On a small tracked machine, U-bolts clamp the road wheel units under a hollow side beam. Each U-bolt leg passes up through the beam and takes a nut on top. This part supports the beam at one leg.

- Beam: square steel tube, 60 mm outside, 4 mm wall. The leg passes through the middle of its width, at right angles to the top face.
- Leg: 12 mm diameter, with an M12 nut 18 mm across flats.
- The wheel unit bears on the beam's underside 50 mm to one side of the leg, not under it.
- Clamp load: up to 15 kN a leg. The beam must not dent, and the nut must not lose its preload.
- The beam may be drilled up to 20 mm at each leg.
- The part stays in the beam when the U-bolt is out.
- Mud, water and vibration.
- 3,200 a year.

A nut pulled down on a hollow beam bends its 4 mm top wall inward, so the clamp load should be shared between the top and bottom walls. A piece of round tube, put through both and welded to them, does that with two saw cuts. It is 60 mm long, flush with both faces of the beam.

The bore is 13 mm, which leaves the 12 mm leg 0.5 mm all round. With a 2.5 mm wall the outside is 18 mm, the same as the nut across its flats, so the nut's face bears on the sleeve's end. The section is π/4 × (18² - 13²) = 122 mm². At 15 kN that is 123 MPa, about half the yield of S235.

S235 welds readily to the beam. Nothing supports the sleeve from below, so the welds carry the clamp load into the beam, and they keep the sleeve in place when the U-bolt is out. The bead has to be dressed flat where the nut sits.

The part in build123d (millimetres):

```python
"""Beam sleeve."""

import cmath
import math
from build123d import *

LEAD_IN = 0.6
BEAM = 60


def bearing_of(p):
    return math.degrees(cmath.phase(p))


def xy(p):
    return (p.real, p.imag)


KEYS = {6: (6, 3.5), 8: (7, 4), 10: (8, 5), 12: (8, 5)}  # DIN 6885: height and depth in the shaft, by width


def outline(points):
    """A face through corners (x, y), or (x, y, radius) where they are rounded."""
    edges, ends = [], []
    for before, here, after in zip(points[-1:] + points[:-1], points, points[1:] + points[:1]):
        p = Vector(here[:2])
        u, v = (Vector(before[:2]) - p).normalized(), (Vector(after[:2]) - p).normalized()
        r, half = (here[2] if len(here) > 2 else 0), math.acos(max(u.dot(v), -1)) / 2
        ends.append((p + u * (r / math.tan(half)), p + v * (r / math.tan(half))))
        if r:
            edges.append(Edge.make_three_point_arc(ends[-1][0], p + (u + v).normalized() * (r / math.sin(half) - r), ends[-1][1]))
    edges += [Edge.make_line(a[1], b[0]) for a, b in zip(ends, ends[1:] + ends[:1]) if (a[1] - b[0]).length > 1e-6]
    face = Face(Wire(edges))
    return face if face.normal_at().Z > 0 else -face


def revolved(profile):
    return Solid.revolve(Plane.XZ * outline(profile), 360, Axis.Z)


def turned(start, outside, inside=(), lead_in=LEAD_IN):
    """A round piece from z = start. Each length is (diameter, z of its end), or ((first, last diameter), z) for a cone; square corners get a lead-in."""
    def corners(lengths):
        starts = [start] + [z for _, z in lengths]
        return [complex(d / 2, z) for (size, end), begin in zip(lengths, starts) for d, z in zip(size if isinstance(size, tuple) else (size, size), (begin, end))]
    ring = list(dict.fromkeys(corners(outside) + corners(inside or [(0, outside[-1][1])])[::-1]))
    profile = []
    for a, p, b in zip(ring[-1:] + ring[:-1], ring, ring[1:] + ring[:1]):
        broken = lead_in and p.real > 0 and bearing_of((b - p) / (p - a)) > 78 and min(abs(a - p), abs(b - p)) > 2 * lead_in
        profile += [p + (q - p) / abs(q - p) * lead_in for q in (a, b)] if broken else [p]
    return revolved([xy(p) for p in profile])


def round_piece(start, outside, inside=(), seats=(), keyway=None, lead_in=LEAD_IN):
    """A turned piece. seats: (shaft diameter, key width, length, z of the middle, side in x); keyway: (bore, key width), toward +x."""
    with BuildPart() as part:
        add(turned(start, outside, inside, lead_in))
        for d, width, length, z, side in seats:
            with BuildSketch(Plane((side * (d / 2 - KEYS[width][1]), 0, z), x_dir=(0, 0, 1), z_dir=(side, 0, 0))):
                SlotOverall(length, width)
            extrude(amount=KEYS[width][1] + 0.1, mode=Mode.SUBTRACT)
        if keyway:
            add(key_slot(*keyway), mode=Mode.SUBTRACT)
    return part.part


def keyway_top(bore, width):
    return bore / 2 + KEYS[width][0] - KEYS[width][1] + 0.3


def key_slot(bore, width):
    return Solid.make_box(keyway_top(bore, width), width, 1000, Plane((0, -width / 2, -500)))


BEAM_SLEEVE_D, SLEEVE_WALL = 18, 2.5
bore = BEAM_SLEEVE_D - 2 * SLEEVE_WALL
outside = BEAM_SLEEVE_D
width = BEAM

result = round_piece(0, [(outside, width)], [(bore, width)], lead_in=0)
```
